- Job: hold the two halves of a pool cleaner's split neck together for life. It is pushed on along the axis.
- Datum: the flat shoulder at the neck's foot, z = 0. The shoulder is about 62 mm wide, and the ring should blend into it.
- Neck: 53.6 mm diameter, 10.7 mm high.
- Each half has one barb, 10 mm wide and ramped on top, opposite the other. They measure 55.5 mm over both, and their catching faces are at z = 7.8.
- Just under the barbs are two raised lands, 53.98 mm over both.
- A bead of 52.4 mm diameter turns above the neck, its underside at z = 11.6.
- Load: a 100 N axial pull on a lip inside the neck, which must not open the halves.
- Chlorinated water and full sun; 40,000 a year.

The ring has to pass the barbs once and then stay tight, so it is a closed hoop that goes oval and stretches a little over them. Its bore is 53.9 mm where it grips, 0.08 mm under the lands, which keeps the halves sprung together. The barbs stand 0.8 mm a side beyond that bore. A mouth opened to 55.7 mm leads them in. The neck lets the ring narrow by only 0.3 mm at right angles to the barbs, so going oval is not enough: an oval of 55.5 by 53.6 mm is about 1.2% longer round than the bore. ASA yields near 3%, so it bears this stretch and the bending once, but the ring is put on with a press, not by hand.

An inner ledge at 7.4 mm of the ring's height catches them. Above it the opening is 55.9 mm, so the ring can spring back round. It is 10.5 mm high. Standing 0.3 mm off the shoulder, it ends 0.8 mm below the level of the turning bead.

It is injection moulded in ASA, which stands the sun. The bore widens downward from the ledge and the upper opening widens upward, so a two-plate mould needs no slide. The outside curves in from 61.6 to 58 mm and carries on the line of the shoulder.

The model, in CadQuery:

```python
"""Neck ring. Snaps over the barb on each half of the neck.

Origin at the ring's lower edge, 0.3 mm above the shoulder. Names that end in _S are stations along the axis; the shoulder is at 277.5.
"""

import math

import cadquery as cq

NECK_END_S = 288.2
NECK_RING_D, NECK_RING_TOP_D, NECK_RING_S = 61.6, 58, 277.8
NECK_D = 53.6
NECK_RING_PLAY = 0.3
NECK_BARB_D = 55.5
NECK_BARB_H = 3

height, catch = NECK_END_S + 0.1 - NECK_RING_S, NECK_END_S - NECK_BARB_H - NECK_RING_S
bore = (NECK_D + NECK_RING_PLAY) / 2

# The outer arc leaves the lower edge along (-0.04, 1)
inset = (NECK_RING_D - NECK_RING_TOP_D) / 2
bulge = math.tan((math.atan2(inset, height) - math.atan(0.04)) / 2) / 2
arc_mid = (
    (NECK_RING_D + NECK_RING_TOP_D) / 4 + bulge * height,
    height / 2 + bulge * inset,
)

result = (
    cq.Workplane("XZ")
    .moveTo(NECK_RING_TOP_D / 2, height)
    .lineTo(NECK_BARB_D / 2 + 0.2, height)
    .lineTo(NECK_BARB_D / 2 + 0.15, catch)
    .lineTo(bore, catch)
    .lineTo(bore + 0.07, 1.6)
    .lineTo(bore + 0.9, 0)
    .lineTo(NECK_RING_D / 2, 0)
    .threePointArc(arc_mid, (NECK_RING_TOP_D / 2, height))
    .close()
    .revolve(360, (0, 0), (0, 1))
)
```
